Design the soft gripping face of a small vacuum gripper, formed directly on a rigid plastic cover, for smooth, flat parts at 60 kPa. Datum: top face of the metal plate, under the cover's centre, Z towards the work.
- Cover: 41.8 x 29.8 mm, top at Z 3, raised field to Z 4, 36 through holes of 1.4 mm, 1.2 mm recess below.
- 59 air holes of 1 mm: nine columns at 4.5 mm, seven rows at 4.1 mm, shifted ±0.5 mm in X by turns (outermost +0.5), less four screw places. Each has a 2.2 mm stud over a 1.65 mm valve pocket; no leaks between valves.
- M2 countersunk screws at X -14 and 13, Y ±8.2, heads 3.6 mm, tops at Z 6.3: airtight, and kept in a loose spare.
- 1.5 mm dowels at X -16.25 and 15.25, Y 1.6, up to Z 4.4.
- Load: 0.5 kg over all cups, 0.08 N each.
- Neighbouring faces: 30 mm pitch in Y.
- Yearly need: 6,000.

Each cup has to carry 0.08 N. A 3.5 mm lip that seals on 3 mm gives 7.07 mm² x 0.06 MPa = 0.42 N, five times that, and leaves 1 mm between lips along a row.

The material is self-bonding silicone of 50 Shore A, pressed onto the cover in a mould. It is soft enough for the 3.5 mm lip to fold and leave through the 2.5 mm neck opening. The cup stands 2.5 mm high, so the lips meet the work well above the screw heads.

The silicone runs through the cover's 36 holes to a 0.7 mm web on its underside, which keys it in place. On the web a bead rings every valve and screw. The beads reach 0.2 mm below the cover's feet when free, and that is their squeeze on the plate. Their tips start 1.2 mm from the valve's axis, clear of the pocket.

Round each screw a collar 0.4 mm high has a 3.4 mm hole that seals on the 3.6 mm head. The web's 1.7 mm hole grips the shank and keeps the screw in a spare.

The part in CadQuery (millimetres):

```python
"""Cup sheet."""

import math
import cadquery as cq

PAD_L = 42
PAD_W = 30
CORNER = 1.5  # upright corners of all layers
COLUMNS = 9
ROWS = 7
PITCH_X = 4.5
PITCH_Y = 4.1
STAGGER = 1  # between one row and the next
SCREW_COLUMN = 3  # the pad screws take the place of these cups, counted from the middle
SCREW_ROW = 2
SHEET_T = 3
SHEET_EDGE = 0.7
CUP_H = 2.5
CUP_D = 3.5
CUP_NECK_D = 2.5
CUP_NECK_H = 1.3
CUP_LIP = 0.25
CUP_DEPTH = 0.9
CUP_HOLE = 1  # runs on through the cover
COLLAR_D, COLLAR_H = 5.4, 0.4  # raised ring round each screw head
COLLAR_EDGE = 0.2
HEAD_SINK = 0.1  # of a seated screw, below the top of its collar
HEAD_GRIP = 0.2  # the collar's hole is this much under the head, and seals on it
WEB_T = 0.7  # the silicone that runs through the keys and lines the cover's underside
BEAD_ROOT_W, BEAD_TIP_W = 0.45, 0.25  # a ring on the web seals round each valve and each screw
BEAD_SQUEEZE = 0.2  # the beads are drawn free, this far below the cover's feet
SCREW_GRIP = 0.3  # the web's hole is this much under the screw, and keeps it in a loose pad
COVER_T = 3
COVER_DRAFT = 1
COVER_PLAY = 0.2  # under the pad's size, so that two moulded covers lie side by side
COVER_RIM = 0.8
WEB_RECESS = 1.2  # in the underside
CROWN_H, CROWN_INSET = 1, 1  # a raised field inside the sheet stiffens the cover
KEY_D = 1.4  # holes between the cups, which the silicone fills
STOP_D, STOP_TIP_D = 2.2, 1.9  # the open ball rests on this stud
BYPASS_W = 0.5  # a slot through the stud lets the air past the resting ball
BOSS_D, BOSS_TOP_D = 5, 4.4  # seat of a screw head
FOOT_D, FOOT_BORE, FOOT_SLOT = 5, 3.4, 1.2  # ring under each boss, slotted to let the silicone in
BLOCKER_D = 2  # a pad that is turned half round stands on the dowels with these
DOWEL_PROUD = 4.4  # more than a pad screw reaches, so that a pad the wrong way round can't be screwed on
DOWEL_SLIP = 1.8  # the dowel's hole in the pad
DOWEL_ROOM = 0.3  # over its tip
LEAD_IN = 0.3  # at the mouths of holes
SCREW_D = 2
SCREW_CLEAR = 2.2
PAD_HEAD_D = 3.6  # ISO 7046 allows 3.5 to 3.8
PAD_HEAD_RIM = 0.3
CROWN_Z = COVER_T + CROWN_H
WEB_Z = WEB_RECESS - WEB_T
COLLAR_Z = COVER_T + SHEET_T + COLLAR_H
HEAD_Z = COLLAR_Z - HEAD_SINK  # top of a pad screw
HEAD_APEX_Z = HEAD_Z - PAD_HEAD_RIM - PAD_HEAD_D / 2  # point of the head's 90 degree cone
HEAD_HOLE_R = (PAD_HEAD_D - HEAD_GRIP) / 2
BOSS_Z = HEAD_APEX_Z + HEAD_HOLE_R
GRID = [(i, j) for j in range(-(ROWS // 2), ROWS // 2 + 1) for i in range(-(COLUMNS // 2), COLUMNS // 2 + 1)]
PLACES = {(i, j): (i * PITCH_X + (STAGGER if j % 2 else -STAGGER) / 2, j * PITCH_Y) for i, j in GRID}
PAD_SCREWS = [at for (i, j), at in PLACES.items() if (abs(i), abs(j)) == (SCREW_COLUMN, SCREW_ROW)]
CUPS = [at for at in PLACES.values() if at not in PAD_SCREWS]
GAP_Y = 1.6
DOWEL_COLUMN = 3.5
DOWELS = [(side * DOWEL_COLUMN * PITCH_X - STAGGER / 2, GAP_Y) for side in (-1, 1)]
BLOCKERS = [(x, -y) for x, y in DOWELS]
KEYS = [at for at in [((i + 0.5) * PITCH_X, (j + 0.5) * PITCH_Y) for i, j in GRID if (i + 1, j + 1) in GRID]
        if all(math.dist(at, other) > (BOSS_D + KEY_D) / 2 for other in PAD_SCREWS) and all(math.dist(at, other) > BLOCKER_D for other in DOWELS + BLOCKERS)]


def turned(profile):
    """A solid of revolution about Z from (radius, z) points."""
    return cq.Workplane("XZ").polyline(profile).close().revolve(360, (0, 0, 0), (0, 1, 0))


def placed(body, places):
    """Copies of a body at (x, y) places."""
    return cq.Workplane().pushPoints(places).eachpoint(lambda loc: body.val().moved(loc))


def rounded_rect(length, width, radius):
    return cq.Sketch().rect(length, width).vertices().fillet(radius).reset()


def web_outline():
    return rounded_rect(PAD_L - COVER_PLAY - 2 * COVER_RIM, PAD_W - COVER_PLAY - 2 * COVER_RIM, CORNER - COVER_RIM)


def pad_dowel_hole():
    """Through the web and the cover, with a lead-in, and a little way into the sheet."""
    mouth, top = (DOWEL_SLIP + LEAD_IN) / 2, DOWEL_PROUD + DOWEL_ROOM
    return turned([(0, 0), (mouth, 0), (mouth, WEB_RECESS), (DOWEL_SLIP / 2, WEB_RECESS + LEAD_IN), (DOWEL_SLIP / 2, top), (0, top)])


def make_ball_cover():
    boss = turned([(0, CROWN_Z), (BOSS_D / 2, CROWN_Z), (BOSS_TOP_D / 2, BOSS_Z), (0, BOSS_Z)])
    ball_stop = turned(
        [(0, 0), (STOP_TIP_D / 2, 0), (STOP_D / 2, WEB_Z), (STOP_D / 2, WEB_RECESS), (0, WEB_RECESS)]
    ).cut(cq.Workplane().box(STOP_D + BYPASS_W, BYPASS_W, WEB_RECESS, centered=(True, True, False)))
    foot = (
        cq.Workplane().circle(FOOT_D / 2).circle(FOOT_BORE / 2).extrude(WEB_RECESS)
        .cut(cq.Workplane().box(FOOT_D + FOOT_SLOT, FOOT_SLOT, WEB_RECESS, centered=(True, True, False)))
    )
    crown = (
        cq.Workplane(origin=(0, 0, COVER_T))
        .placeSketch(rounded_rect(PAD_L - 2 * CROWN_INSET, PAD_W - 2 * CROWN_INSET, CORNER))
        .extrude(CROWN_H, taper=COVER_DRAFT)
    )
    cover = (
        cq.Workplane(origin=(0, 0, COVER_T))
        .placeSketch(rounded_rect(PAD_L - COVER_PLAY, PAD_W - COVER_PLAY, CORNER))
        .extrude(-COVER_T, taper=COVER_DRAFT)
        .union(crown)
        .cut(cq.Workplane().placeSketch(web_outline()).extrude(WEB_RECESS))
        .union(placed(foot, PAD_SCREWS))
        .union(cq.Workplane().pushPoints(BLOCKERS).circle(BLOCKER_D / 2).extrude(WEB_RECESS))
        .union(placed(boss, PAD_SCREWS))
    )
    return (
        cover.copyWorkplane(cq.Workplane(origin=(0, 0, BOSS_Z)))
        .pushPoints(PAD_SCREWS)
        .cskHole(SCREW_CLEAR, 2 * HEAD_HOLE_R, 90)
        .cut(cq.Workplane().pushPoints(CUPS).circle(CUP_HOLE / 2).extrude(CROWN_Z))
        .union(placed(ball_stop, CUPS))
        .cut(cq.Workplane().pushPoints(KEYS).circle(KEY_D / 2).extrude(CROWN_Z))
        .cut(placed(pad_dowel_hole(), DOWELS))
    )


face = COVER_T + SHEET_T
top, bead_r, bead_flank = face + CUP_H, STOP_D / 2, (BEAD_ROOT_W - BEAD_TIP_W) / 2
cup = turned([(0, face), (CUP_NECK_D / 2, face), (CUP_NECK_D / 2, face + CUP_NECK_H), (CUP_D / 2, top),
              (CUP_D / 2 - CUP_LIP, top), (CUP_HOLE / 2, top - CUP_DEPTH), (0, top - CUP_DEPTH)])
bead = turned([(bead_r, WEB_Z), (bead_r + bead_flank, -BEAD_SQUEEZE), (bead_r + bead_flank + BEAD_TIP_W, -BEAD_SQUEEZE), (bead_r + BEAD_ROOT_W, WEB_Z)])
grip_r = (SCREW_D - SCREW_GRIP) / 2
screw_hole = turned([(0, 0), (grip_r, 0), (grip_r, WEB_RECESS), (HEAD_HOLE_R, WEB_RECESS), (HEAD_HOLE_R, COLLAR_Z), (0, COLLAR_Z)])
cover = make_ball_cover()
sheet = (
    cq.Workplane(origin=(0, 0, COVER_T))
    .placeSketch(rounded_rect(PAD_L, PAD_W, CORNER))
    .extrude(SHEET_T)
    .faces(">Z").edges().fillet(SHEET_EDGE)
    .union(cq.Workplane(origin=(0, 0, face)).pushPoints(PAD_SCREWS).circle(COLLAR_D / 2).extrude(COLLAR_H))
    .faces(">Z").edges().fillet(COLLAR_EDGE)
    .union(cq.Workplane(origin=(0, 0, WEB_Z)).placeSketch(web_outline()).extrude(COVER_T - WEB_Z))
    .cut(placed(screw_hole, PAD_SCREWS))
    .cut(placed(pad_dowel_hole(), DOWELS))
    .union(placed(cup, CUPS))
    .cut(cq.Workplane().pushPoints(CUPS).circle(CUP_HOLE / 2).extrude(top))
    .cut(cover)
    .union(placed(bead, CUPS + PAD_SCREWS))
)

result = sheet
```
